The head joint of a monitor arm is made in two halves, which grip a split plastic sleeve 19 mm across, in which the screen's hoop slides; the sleeve turns in the joint for pan and has lips of 0.8 mm just beyond 17.5 mm above and below the middle. This left half, 100,000 a year, also turns in the arm's ring about a level axis. Measured from that axis and the middle plane, the ring's inner face is 11.8 mm out, with a seat of 16.1 mm radius down to 14.3 mm; a disc spring, 12.5 mm across, presses inwards at 11.1 mm, and the pilot of its screw, 5.8 mm across, reaches through it to 10.65 mm; the sleeve's upright axis is 8 mm ahead; and a 3 mm link pushes with 840 N on a 4 x 16 mm pin 6 mm behind and 15.5 mm below. The screen adds 88 N and 7.8 N·m.

The half has to run in a metal ring, grip a sleeve and hold a pin, so it is moulded in PA6-GF30, which is stiff and needs no machining.

A trunnion of 16 mm radius stands out to 14 mm and turns in the ring's seat. Inside it is a round seat for the disc spring. The body is 35 mm high, so the sleeve's lips close over its faces. The pin's boss stands out below the bottom face, and is cut back there to 10.6 mm from the sleeve's axis, 0.3 mm clear of the lower lip. Left round, the boss would reach 4.57 mm from the pin's axis, and the lip's corner passes at 4.43 mm, an overlap of 0.14 mm. The cut leaves 1.9 mm of wall at the pin. The right half's designer is asked for the same cut. The bore for the sleeve is cut half into each part, and the halves stay 0.6 mm apart so that they can be drawn shut.

A lug ahead of the sleeve takes two M3 screws, 13 mm above and below the middle, with their heads sunk in this half. They set the grip.

At the back is half of the link's slot. The pin sits in its own boss and bears over 6.3 mm: 420 / (6.3 x 4) = 17 MPa. Pockets behind keep the walls even for moulding.

The model, in CadQuery:

```python
"""Left joint."""

import math

import cadquery as cq

PLASTIC_DRAFT = 1
PLAY = 0.2
FRONT_T = 3
FRONT_PIN = 4
FRONT_PIN_L = 16
JOINT_PIN = (-6, -15.5)
JOINT_R, JOINT_W, JOINT_GAP, LUG_X, LUG_W, PAN_X = 17.5, 23, 0.6, 25, 16.5, 8
CLAMP_SCREWS = [(20.5, 13), (20.5, -13)]
TRUNNION_R = 16
TRUNNION_TOP = 14
DISC_Z = 11.1
LINER_R = 9.5
LINER_LIP = 0.8
LIP_PLAY = 0.3
CLAMP_SEAT = 3.75


def joint_openings():
    """The liners' seat, and the slot in which the front link swings."""
    seat = cq.Workplane("XZ", origin=(PAN_X, 0, 0)).circle(LINER_R).extrude(3 * JOINT_R, both=True)
    slot = cq.Workplane(origin=(-2 * JOINT_R, -2 * JOINT_R, 0)).box(
        PAN_X - LINER_R + 2 + 2 * JOINT_R, 4 * JOINT_R, FRONT_T / 2 + PLAY, centered=False
    )
    return seat.union(slot)


def cheek_block(front, top):
    """A drafted block on the joint's face, round at the back."""
    return (
        cq.Workplane(origin=(0, 0, JOINT_GAP / 2))
        .moveTo(0, -JOINT_R)
        .lineTo(front - 2, -JOINT_R)
        .tangentArcPoint((front, -JOINT_R + 2), relative=False)
        .lineTo(front, JOINT_R - 2)
        .tangentArcPoint((front - 2, JOINT_R), relative=False)
        .lineTo(0, JOINT_R)
        .threePointArc((-JOINT_R, 0), (0, -JOINT_R))
        .close()
        .extrude(top - JOINT_GAP / 2, taper=PLASTIC_DRAFT)
    )


cheek, lip = JOINT_W / 2, TRUNNION_R - 2.7


def pocket_outline(grow):
    """The pocket around the disc spring's seat, wider by grow on every side."""
    return (
        cq.Sketch()
        .circle(lip - 0.2 + grow)
        .circle(7.8 - grow, mode="s")
        .push([JOINT_PIN])
        .circle(FRONT_PIN / 2 + 2.7 - grow, mode="s")
        .reset()
        .push([(2 + grow + JOINT_R, 0)])
        .rect(2 * JOINT_R, 2 * JOINT_R, mode="s")
        .reset()
    )


pocket_h = cheek - FRONT_T / 2 - 3
pocket_top = pocket_outline(pocket_h * math.tan(math.radians(PLASTIC_DRAFT)))
pocket = (
    cq.Workplane(origin=(0, 0, FRONT_T / 2 + 3))
    .placeSketch(pocket_outline(0), pocket_top.moved(cq.Location(cq.Vector(0, 0, pocket_h))))
    .loft()
    .union(cq.Workplane(origin=(0, 0, FRONT_T / 2 + 3)).circle(3.1).extrude(pocket_h, taper=-PLASTIC_DRAFT))
    .cut(cq.Workplane("XZ", origin=(PAN_X, 0, 0)).circle(LINER_R + 2.4).extrude(JOINT_R, both=True))
)

joint = cheek_block(LUG_X, LUG_W / 2).union(cheek_block(TRUNNION_R + 0.5, cheek))
joint = joint.union(
    cq.Workplane(
        obj=cq.Solid.makeCone(
            FRONT_PIN / 2 + 2.6,
            FRONT_PIN / 2 + 2.4,
            FRONT_PIN_L / 2 + 1.6,
            pnt=cq.Vector(*JOINT_PIN, JOINT_GAP / 2),
        )
    ).cut(  # clears the sleeve's lower lip; inside the body the cut is filled again
        cq.Workplane("XZ", origin=(PAN_X, 0, 0)).circle(LINER_R + LINER_LIP + LIP_PLAY).extrude(2 * JOINT_R, both=True)
    )
)

# trunnion
joint = joint.union(
    cq.Workplane(origin=(0, 0, cheek)).circle(TRUNNION_R).circle(lip).extrude(TRUNNION_TOP - cheek)
)

# seat of the disc spring
joint = joint.cut(cq.Workplane(origin=(0, 0, DISC_Z)).circle(6.4).extrude(1))

joint = joint.cut(pocket).cut(joint_openings())
joint = joint.cut(
    cq.Workplane().moveTo(*JOINT_PIN).circle(FRONT_PIN / 2 + 0.075).extrude(FRONT_PIN_L / 2 + PLAY)
)

# cores out the lug
joint = joint.cut(
    cq.Workplane(origin=(CLAMP_SCREWS[0][0] + 0.6, 0, 0))
    .slot2D(16, 4, 90)
    .extrude(LUG_W / 2 - 2.5, taper=PLASTIC_DRAFT)
)

joint = joint.cut(cq.Workplane().pushPoints(CLAMP_SCREWS).circle(1.7).extrude(cheek))
joint = joint.cut(
    cq.Workplane(origin=(0, 0, CLAMP_SEAT))
    .pushPoints(CLAMP_SCREWS)
    .circle(3)
    .extrude(LUG_W / 2 - CLAMP_SEAT, taper=-PLASTIC_DRAFT)
)

result = joint
```
